- Job: the wheel of a two-piece compound gear in a steering servo. It takes 0.59 N m at stall from a smaller pinion and hands it to its own pinion.
- Driving pinion: 12 teeth, module 0.4, shifted +0.35, 9.6 mm from the axis; the reduction is 3:1.
- Its own pinion: 11 teeth, module 0.5, shifted +0.35, tooth tips turned down to Ø5.8 over the top 2.1 mm and chamfered to Ø5.2 at the end. The shoulder where they start is the datum, z 0.
- Below: the output gear's teeth end at z -0.2. Its neck, Ø6.7, stands 11 mm from the axis.
- Above: the case at z 2.4, and round the pin a thrust face for the pinion at z 2.3. Round the wheel: a room of R7.9.
- It must stay concentric with its pinion without a key or a screw.
- Greased, reversing, up to 670 rpm; 3,000 a year.

With 36 teeth of module 0.4, shifted -0.35 to suit the pinion, the wheel is 14.9 mm across and clears the output's neck by 0.19 mm. The force on its teeth is 0.59 / 0.0072 = 82 N. Over a 2 mm face that is about 300 MPa at the root, so it is 16MnCr5 with case-hardened teeth.

The hole is broached to the shape of the pinion's turned-down teeth, 0.03 mm tight on the flanks and on the round bottoms of the grooves. The round bottoms do the centring. The lands between the grooves are set back by 0.2 mm, so they miss the fillets at the pinion's roots.

The wheels are clamped in a stack for the furnace, which keeps the holes soft enough to press. A 0.2 mm chamfer on the lower face opens the hole to Ø5.3, so the stub's chamfered end, Ø5.2, drops in and finds the grooves. The rest is a plain flat disc, easy to stack for hobbing too.

The part in CadQuery (millimetres):

```python
"""Gear wheel 3."""

import math
import cadquery as cq

MESH_3 = (0.4, 12, 36)
MESH_4 = (0.5, 11, 33)
PRESSURE_ANGLE, SHIFT = 20, 0.35  # pinions are shifted out, wheels in
BACKLASH = {0.3: 0.02, 0.4: 0.01, 0.5: 0.01}  # by module: what each tooth is thinned by, least where the horn feels it
PINION_3 = (6.3, 2.1, 5.8)
WHEEL_3 = (2, 4.9)
SERRATION_PRESS, SERRATION_LEAD = 0.03, 0.2
SERRATION_RELIEF = 0.4  # in modules: the lands between the grooves clear the fillets at the roots of the stub


def lead_in(d, size):
    """Chamfers the mouth of a hole that runs up from here."""
    return cq.Solid.makeCone(d / 2 + size, d / 2, size)


def polar(r, angle):
    return r * math.cos(angle), r * math.sin(angle)


def tip_d(module, teeth, shift):
    return module * (teeth + 2 + 2 * shift)


def tooth_flank(module, teeth, shift, thinned, tip):
    """(radius, half the tooth's angle) from the root to the tip of an involute tooth."""
    alpha, pitch_r = math.radians(PRESSURE_ANGLE), module * teeth / 2
    base_r, root_r = pitch_r * math.cos(alpha), pitch_r - module * (1.25 - shift)
    half = (module * (math.pi / 2 + 2 * shift * math.tan(alpha)) - thinned) / (2 * pitch_r) + math.tan(alpha) - alpha
    first, last = (math.sqrt((r / base_r) ** 2 - 1) for r in (max(base_r, root_r), tip / 2))
    rolls = [first + (last - first) * math.sqrt(k / 4) for k in range(5)]
    involute = [(base_r * math.hypot(1, t), half - t + math.atan(t)) for t in rolls]
    return [(root_r, half)] * (root_r < base_r) + involute


def gear_outline(module, teeth, shift):
    """A spur gear with a tooth on +X."""
    flank = tooth_flank(module, teeth, shift, BACKLASH[module], tip_d(module, teeth, shift))
    (root_r, root_a), (tip_r, _), step = flank[0], flank[-1], 2 * math.pi / teeth
    outline = cq.Workplane("XY").moveTo(*polar(root_r, -root_a))
    for k in range(teeth):
        turn = k * step
        rising, falling = ([polar(r, turn + side * a) for r, a in flank] for side in (-1, 1))
        outline = (
            outline.lineTo(*rising[1])  # radial under the base circle
            .spline(rising[2:], includeCurrent=True)
            .threePointArc(polar(tip_r, turn), falling[-1])
            .spline(falling[-2:0:-1], includeCurrent=True)
            .lineTo(*falling[0])
            .threePointArc(polar(root_r, turn + step / 2), polar(root_r, turn + step - root_a))
        )
    return outline.close()


def serration_points(mesh, pinion):
    """Corners of the toothed hole that grips a pinion's stub."""
    module, teeth, _ = mesh
    flank = tooth_flank(module, teeth, SHIFT, BACKLASH[module] + SERRATION_PRESS, pinion[2] - SERRATION_PRESS)
    root, base, _, middle, _, tip = flank
    half = [(root[0] + SERRATION_RELIEF * module, root[1]), base, middle, tip]
    tooth = [(r, -a) for r, a in half] + half[::-1]
    return [polar(r, 2 * math.pi * k / teeth + a) for k in range(teeth) for r, a in tooth]


def serration(mesh, pinion):
    """The stub is centred by the round bottoms of the grooves."""
    corners, bottom_r = serration_points(mesh, pinion), (pinion[2] - SERRATION_PRESS) / 2
    hole = cq.Workplane("XY").moveTo(*corners[0])
    for k in range(0, len(corners), 8):
        groove = (corners + corners)[k:k + 9]
        hole = (
            hole.polyline(groove[1:4], includeCurrent=True)
            .threePointArc(polar(bottom_r, 2 * math.pi * k / len(corners)), groove[4])
            .polyline(groove[5:], includeCurrent=True)
        )
    return hole.close()


result = (
    gear_outline(MESH_3[0], MESH_3[2], -SHIFT)
    .extrude(WHEEL_3[0])
    .cut(serration(MESH_4, PINION_3).extrude(WHEEL_3[0]))
    .cut(cq.Workplane(obj=lead_in(WHEEL_3[1], SERRATION_LEAD)))
)
```
